At each front corner of a box-shaped satellite a small thruster fires out along the diagonal, and the thermal blankets are cut away there. This piece closes the opening. Three blanket faces meet at right angles; the corner is cut off by a plane that crosses each edge 70 mm from the corner point, and the blankets end 2 mm further back along the edges. The thruster's round heat shield, 22 mm across, comes through the middle of the cut, square to it, and must not be touched. The cover has to reflect sunlight as the blankets do, go on after the blankets are in place, and come off again for work on the thruster. It carries only its own weight at 11 g. Eight a year are needed.

The cut is an equilateral triangle with sides of about 99 mm, so I make a flat triangular face with three flaps that lie on the blankets. Each flap turns down by 54.7°, the angle between the diagonal plane and a face of the box.

The flaps are 16 mm long and overlap the blankets by almost 16 mm, enough for tape, which also peels off again. They are 94 mm wide and stop only 0.5 mm short of the flat face's corners, just enough that neighbours don't meet there. Flaps that stop 5 mm short would leave a slit about 2 mm wide on both sides of each corner, because the blankets are set back. A hole about 4 mm across still stays open at each corner, where two bends run out, and a piece of tape over the box's edge has to cover it. The bends have a 2 mm inside radius.

A 24 mm hole leaves 1 mm round the heat shield. Whether the sheet stays cool enough at that edge while the thruster fires is still to be tested.

The material is 1 mm PET with a gold metal film: it keeps its shape without a frame and reflects like the blankets. It is cut flat, and the flaps are turned down over a warm form, which needs no costly tool. The film goes on the underside. Bare gold outside takes in about 0.25 of the sunlight but has an emittance of only 0.03, so a flap on its blanket would head for almost 400 °C in full Sun, and PET softens at about 75 °C. With the clear sheet outside, at about 0.4 and 0.85, it settles near 53 °C when new. Ultraviolet yellows bare PET and makes it brittle, though, and once it takes in about 0.52 of the sunlight the flap reaches 75 °C. How long the sheet lasts in the Sun is still to be tested.

The part in build123d (millimetres):

```python
"""Corner cap. The origin is the middle of the cut, on which the underside lies; z points outward."""

from collections import namedtuple
from functools import cache
from itertools import zip_longest
from math import atan, degrees, radians, sqrt, tan
from build123d import *

Y = Vector(0, 1, 0)
HERE = Location()
Strip = namedtuple("Strip", "legs bends width t r")


def heading(place, way):
    return (place * Pos(way)).position - place.position


def leg_frames(strip):
    """Where each flat leg of a bent strip begins, on its underside."""
    at, frames = HERE, []
    for length, angle in zip_longest(strip.legs, strip.bends, fillvalue=0):
        frames.append(at)
        pivot = strip.t + strip.r if angle > 0 else -strip.r
        at = at * Pos(length, 0, pivot) * Rot(0, -angle, 0) * Pos(0, 0, -pivot)
    return frames


FACING = 1  # thickness of the sheet
FACET = 70  # the front corners are cut off so far along each edge
CAP_FLAP = 16
CAP_R = 2
DIAGONAL = degrees(atan(sqrt(2)))
SHIELD_D = 22


def bend_out(at, width, t, r, angle):
    """The bend that begins on a place's yz plane."""
    section = at * Pos(0, 0, t / 2) * Face.make_rect(width, t, Plane.YZ)
    pivot = (at * Pos(0, 0, t + r if angle > 0 else -r)).position
    revolve(section, Axis(pivot, heading(at, -Y if angle > 0 else Y)), abs(angle))


CAP_IN = FACET / sqrt(6) - CAP_R * tan(radians(DIAGONAL / 2))  # from the cap's middle to its folds
CAP_FLAP_W = 2 * sqrt(3) * CAP_IN - 1  # almost to the face's corners, so that no slits stay open beside them


@cache
def make_corner_cap():
    with BuildPart() as piece:
        with BuildSketch():
            RegularPolygon(CAP_IN, 3, major_radius=False, rotation=60)
            Circle(SHIELD_D / 2 + 1, mode=Mode.SUBTRACT)
        extrude(amount=FACING)
        flap = Strip((CAP_IN, CAP_FLAP), (-DIAGONAL,), CAP_FLAP_W, FACING, CAP_R)
        for side in (Rot(0, 0, 120 * k) for k in range(3)):
            bend_out(side * Pos(CAP_IN, 0, 0), CAP_FLAP_W, FACING, CAP_R, -DIAGONAL)
            with Locations(side * leg_frames(flap)[1]):
                Box(CAP_FLAP, CAP_FLAP_W, FACING, align=(Align.MIN, Align.CENTER, Align.MIN))
    return piece.part


result = make_corner_cap()
```
